In each joint of a snake robot, the cable passes through the servo's hollow hub, and I need something that protects it from the hub's edges. The hub has an 8 mm bore, 4.3 mm long, with sharp edges at both ends. Take its outer face as the datum. A retaining clip stands 0.8 mm above that face, bears only beyond 4 mm to either side of the axis, and leaves room out to a radius of 5.1 mm.

Three cores run through, of 2.1, 2.1 and 1.6 mm. They twist and rub as the joint turns 90° each way. Their plugs are threaded through one by one, the data plug first; it is the largest, at 3.75 x 3.9 mm. Beyond the outer face the cores turn sharply sideways; at the inner end they turn more gently. The servo may reach 70 °C. No lubricant, please. We need 72 a year.

The cores rub here at every move and no grease is allowed, so I turn the liner from PTFE rod, which is slippery dry and doesn't mind 70 °C.

The sleeve is 7.9 mm outside, a loose fit in the 8 mm bore, with a 6.8 mm bore of its own. That passes the data plug and leaves a wall of 0.55 mm. It is 5 mm long, so it reaches 0.7 mm past the hub's inner edge while the flange lies on the outer face. The clip lets it rise by 0.3 mm, and then it still reaches 0.4 mm past the edge. A 4.5 mm sleeve would then end 0.1 mm short and leave that sharp edge bare.

A flange 9.2 mm across and 0.5 mm thick lies on the outer face. It reaches 0.6 mm under the clip on each side and leaves 0.3 mm of play below it, so nothing has to be glued.

The mouth at the flange is rounded to 0.8 mm, because the cores turn hardest there. The inner mouth gets 0.3 mm, which is what the thin wall allows beside the 0.15 mm lead-in chamfer outside.

CAD program (FreeCAD, mm):

```python
"""Hub liner. A slippery sleeve with rounded mouths, which keeps the cores off the hub's edges. Its flange lies on the hub at z = 0."""

import FreeCAD as App
import Part
from FreeCAD import Vector

HUB_BORE = 8
LINER_D, LINER_BORE, LINER_L, LINER_FLANGE_D, LINER_FLANGE_T = HUB_BORE - 0.1, 6.8, 5, 9.2, 0.5  # long enough to cover the hub's inner edge when it has risen to the clip
LINER_LIPS = (0.3, 0.8)
LINER_LEAD_IN = 0.15

liner = Part.makeCylinder(LINER_D / 2, LINER_L, Vector(0, 0, -LINER_L))
liner = liner.makeChamfer(LINER_LEAD_IN, [e for e in liner.Edges if abs(e.CenterOfMass.z + LINER_L) < 1e-4])
liner = liner.fuse(Part.makeCylinder(LINER_FLANGE_D / 2, LINER_FLANGE_T))
liner = liner.cut(Part.makeCylinder(LINER_BORE / 2, LINER_L + LINER_FLANGE_T + 2, Vector(0, 0, -LINER_L - 1))).removeSplitter()
for end, radius in zip((-LINER_L, LINER_FLANGE_T), LINER_LIPS):
    mouth = [
        e for e in liner.Edges
        if isinstance(e.Curve, Part.Circle)
        and abs(e.CenterOfMass.z - end) < 1e-4
        and abs(e.Curve.Radius - LINER_BORE / 2) < 1e-4
    ]
    liner = liner.makeFillet(radius, mouth)

result = liner
Part.show(result)
```
